Job: centre a spraying drone's rotor in its motor and hold it down against 130 N of lift, at up to 4,400 rpm. Torque goes from the motor's bell straight to the hub, not through this part.

Heights are from the motor's mounting face, upward:

- Bearings 12 x 24 x 6 mm at 3 to 9 and 23 to 29. The lower one's outer ring is backed from above.
- A spring washer from 29 to 30.
- The bell, with a 12 mm bore from 30 to 40. It must not slip or lift.
- The hub plate, 40 to 46, with a 15.2 mm centre hole.
- A clamp plate, 57.35 to 60.35, with a 6.3 mm centre hole. It must not sink below 57.35.

Nothing may stick out below the mounting face. The bearings go on from below, after the bell. Spray is drawn through the motor. 3,000 a year.

Lift tries to draw the rotor out upward, so each step of the load path has a positive stop. A collar of 15.17 mm sits on top of the bell, so the bell can't slide off even if its press fit loosens. The same collar centres the hub plate: in the 15.2 mm hole it has 0.03 mm of play, so the hub and its blades sit at most 0.015 mm off the axis. At 4,400 rpm each 100 g of them then pulls sideways with 0.3 N. A collar of 14.94 mm would have 0.26 mm of play and let them sit 0.13 mm off, where each 100 g pulls with 2.8 N, which shakes the arm. At the foot, a circlip groove of 11.5 mm diameter, from 1.9 to 3 mm, lets the ring bear on the lower bearing.

The shaft is turned from stainless 303, which machines freely and stands the spray. It is 12 mm through the bearings and 12.04 mm in the bell. The slight step starts above the bearings' seats, so they go on from below without passing the press fit.

Above the hub, an 8 mm post ends in a shoulder at 57.35 mm that carries the clamp plate, with a 6 mm pilot through it. An 8 mm bore from below, up to 29 mm, saves weight and leaves 1.75 mm of wall at the groove. The foot stops 0.4 mm above the mounting face.

CAD program (build123d, mm):

```python
"""Motor shaft."""

import math
from build123d import *

BEARING_BORE, BEARING_D, BEARING_W, BEARING_Z = 12, 24, 6, (3, 23)  # 6901
WAVE_FITTED = 1
BELL_TOP = 40
HUB_T = 6
HUB_PILOT, HUB_PLAY = 15, 0.03  # the hub plate's hole is 0.2 wider than the pilot's nominal size; the collar fills it but for the play
CLAMP_T = 3
WASHER_T = 1
UPPER_WASHER_T = 0.5
DISC_FITTED = 0.85
POST_D, POST_PILOT_D, CLIP_GROOVE_D, CLIP_GROOVE_W, SHAFT_FOOT, SHAFT_PRESS = 8, 6, 11.5, 1.1, 0.4, 0.04
SHAFT_BORE, SHAFT_BORE_TOP = 8, 29
BLADE_ROOT_T = 9
BLADE_Z = BELL_TOP + HUB_T + WASHER_T + BLADE_ROOT_T / 2
CLAMP_Z = BLADE_Z + BLADE_ROOT_T / 2 + UPPER_WASHER_T + DISC_FITTED
CUT = Mode.SUBTRACT


def tan(degrees):
    return math.tan(math.radians(degrees))


def outline(points, plane=Plane.XY, corner=0):
    """A sketch through the points, with rounded corners."""
    clockwise = sum(a[0] * b[1] - a[1] * b[0] for a, b in zip(points, points[1:] + points[:1])) < 0
    with BuildSketch() as flat:
        Polygon(*(points[::-1] if clockwise else points), align=None)
        if corner:
            fillet(flat.vertices(), corner)
    return plane * flat.sketch


def turned(profile, axis=Axis.Z, mode=Mode.ADD):
    """Revolves a profile of (radius, length) points in the part in hand."""
    section = outline(profile, Plane.XZ) if axis == Axis.Z else outline([(x, r) for r, x in profile])
    revolve(section, axis, mode=mode)


BELL_NOSE_Z = BEARING_Z[1] + BEARING_W + WAVE_FITTED
R_SHAFT, R_PILOT_HUB, SHAFT_TOP = BEARING_BORE / 2, HUB_PILOT / 2 + 0.1 - HUB_PLAY / 2, CLAMP_Z + CLAMP_T + 0.4
SHAFT_LOWER = [(R_SHAFT - 0.4, SHAFT_FOOT), (R_SHAFT, SHAFT_FOOT + 0.4), (R_SHAFT, BELL_NOSE_Z + 0.2), (R_SHAFT + SHAFT_PRESS / 2, BELL_NOSE_Z + 0.8),
               (R_SHAFT + SHAFT_PRESS / 2, BELL_TOP), (R_PILOT_HUB, BELL_TOP), (R_PILOT_HUB, BELL_TOP + HUB_T)]
SHAFT_UPPER = [(POST_PILOT_D / 2 - 0.4, SHAFT_TOP), (POST_PILOT_D / 2, SHAFT_TOP - 0.4), (POST_PILOT_D / 2, CLAMP_Z), (POST_D / 2, CLAMP_Z), (POST_D / 2, BELL_TOP + HUB_T)]

with BuildPart() as p:
    turned([(0, SHAFT_BORE_TOP + SHAFT_BORE / 2 * tan(20)), (SHAFT_BORE / 2, SHAFT_BORE_TOP), (SHAFT_BORE / 2, SHAFT_FOOT), *SHAFT_LOWER, *SHAFT_UPPER[::-1], (0, SHAFT_TOP)])
    low, high = BEARING_Z[0] - CLIP_GROOVE_W, BEARING_Z[0]  # DIN 471, 12 mm
    turned([(CLIP_GROOVE_D / 2, low), (BEARING_D / 2, low), (BEARING_D / 2, high), (CLIP_GROOVE_D / 2, high)], mode=CUT)

result = p.part
```
